A laboratory instrument's hood swings on two pins, one at each side wall. Please design the piece that carries a pin on the wall's inner face.

Take the hinge axis and that inner face as datum. The wall is plastic, 15 mm thick, with a rounded head of 25 mm radius about the axis. It has a 12 mm hole through it on the axis, and a 6 mm blind hole, 8.5 mm deep, 16 mm below the axis. A countersunk M5 screw comes from outside, through a 6 mm thick cap that covers the hole on the wall's outer face; its tip reaches 4 mm inward past the inner face.

The pin is a shoulder screw, 6 mm in diameter and 10 mm long, with 8 mm of M5 thread. Its shoulder must seat 13 mm in from the wall. The hood's bush runs on it, and loads it with up to 60 N, 18 mm from the wall. The hood turns 63 degrees, and its friction mustn't loosen anything. 300 a year, indoors.

Sixty newtons at 18 mm tilt the joint with 1.1 N m. A broad foot resists that best on plastic, so the knuckle is a disc as large as the wall's head: 50 mm across and 13 mm thick, which puts the pin's shoulder where it belongs.

It is turned from aluminium bar and powder coated, with the spigot, the foot, the thread, the pin's seat and the dowel hole masked: a coat of 0.07 mm would bring the spigot to 12.11 mm, too thick for its hole. A spigot of 11.97 mm enters the 12 mm hole by 10 mm and takes the radial load, so the screw only clamps.

One M5 thread runs right through. The outer screw engages for 14 mm, from the spigot's end to 4 mm past the wall. The hinge pin fills the last 8 mm from the other side, and 1 mm stays free between the two tips.

A reamed hole, 16 mm off the axis, grips a 6 mm dowel that reaches into the wall's blind hole. It keeps hinge friction from turning the knuckle on its screw. The pin has no such key, and the bush rubs directly on it, so pin and outer screw both go in with medium threadlocker.

The model, in FreeCAD:

```python
"""Hinge knuckle. Stands on the wall's inner face, z = 0, with its spigot in the wall; x points down."""

import FreeCAD as App
import Part
from FreeCAD import Vector

LEAD_IN, DOWEL_FIT = 0.3, 0.02
KNUCKLE_T = 13
SPIGOT_D = 11.97
SPIGOT_L = 10
HINGE_R = 25
CLOCK_D = 6
CLOCK_R = 16


def drill(body, seats, d, depth):
    return body.cut([Part.makeCylinder(d / 2, depth, seat - Vector(0, 0, depth)) for seat in seats])


r, s = HINGE_R, SPIGOT_D / 2
knuckle = Part.makeCone(r - 1, r, 1, Vector(0, 0, -KNUCKLE_T)).multiFuse([
    Part.makeCylinder(r, KNUCKLE_T - 1, Vector(0, 0, 1 - KNUCKLE_T)),
    Part.makeCylinder(s, SPIGOT_L - LEAD_IN),
    Part.makeCone(s, s - LEAD_IN, LEAD_IN, Vector(0, 0, SPIGOT_L - LEAD_IN)),
]).removeSplitter()
knuckle = drill(knuckle, [Vector(0, 0, SPIGOT_L)], 5, KNUCKLE_T + SPIGOT_L)
knuckle = drill(knuckle, [Vector(CLOCK_R, 0, 0)], CLOCK_D - DOWEL_FIT, KNUCKLE_T)

result = knuckle.removeSplitter()
Part.show(result)
```
